When a vacuum pump stops, room air would rush back through its exhaust. This part is the moving member of the check valve in the upright silencer. z = 0 is the valve seat, upward positive.

- Seat: flat, from 11 to 22 mm diameter. The 11 mm air bore below narrows to 10.6 over 13.5 mm.
- Space above the seat: 22 mm wide.
- Lid: underside at z = 69. A tube hangs from it to z = 51, with a bore of 4.2 mm at the mouth and 3.8 at the lid.
- Spring between this part and the tube's mouth: 5 mm inside, 6 outside. It pushes down with 0.4 N when shut and 1.1 N when open.
- Lift: 5 mm, then a positive stop. It must open below 0.1 bar and never jam askew.
- 18 m³/h of dry exhaust, up to about 120 °C; 85 kPa of back pressure when shut.
- 4,000 a year.

A valve that opens at a few hundredths of a bar has to be light and run freely. Moulded in PA6-GF30, disc, stem and wings are one piece of about 2 g that stands the hot exhaust. The spring's 0.4 N on the bore's 95 mm² gives way at about 0.04 bar.

The disc is 16 mm across and overlaps the seat by 2.5 mm all round. At 5 mm of lift the gap under it is π × 11 × 5 = 173 mm², more than the bore itself.

It is guided at both ends, so it cannot tilt far enough to jam. Below, three wings 1.4 mm thick run in the bore with about 0.25 mm of play and block only about 21 mm² of it. They are 8 mm long, so 3 mm stay in the bore at full lift.

Above, a tapered stem runs in the lid's tube and carries the spring. It ends at z = 64, so it meets the lid after exactly 5 mm. The taper also frees it from the mould.

The model, in build123d:

```python
"""Blow-off disc."""

from build123d import *

SIL_H = 75
SIL_BORE = 11
SIL_SEAT = 6
DISC_D, DISC_T, DISC_LIFT, PILOT_L, PILOT_T, PILOT_PLAY = 16, 2.5, 5, 8, 1.4, 0.25


def turned(*profile):
    """A solid of revolution about z, from (radius, z) corners."""
    with BuildPart() as solid:
        with BuildSketch(Plane.XZ):
            Polygon(*profile, align=None)
        revolve(axis=Axis.Z)
    return solid.part


top = SIL_H - SIL_SEAT - DISC_LIFT
with BuildPart() as disc:
    add(turned((0, 0), (DISC_D / 2, 0), (DISC_D / 2 - 0.1, DISC_T), (2.15, DISC_T), (1.55, top - 2), (0.7, top), (0, top)))
    with BuildSketch(), PolarLocations(0, 3):  # wings that pilot the disc in the seat's bore
        Rectangle(SIL_BORE / 2 - PILOT_PLAY, PILOT_T, align=(Align.MIN, Align.CENTER))
    extrude(amount=-PILOT_L, taper=1)

result = disc.part
```
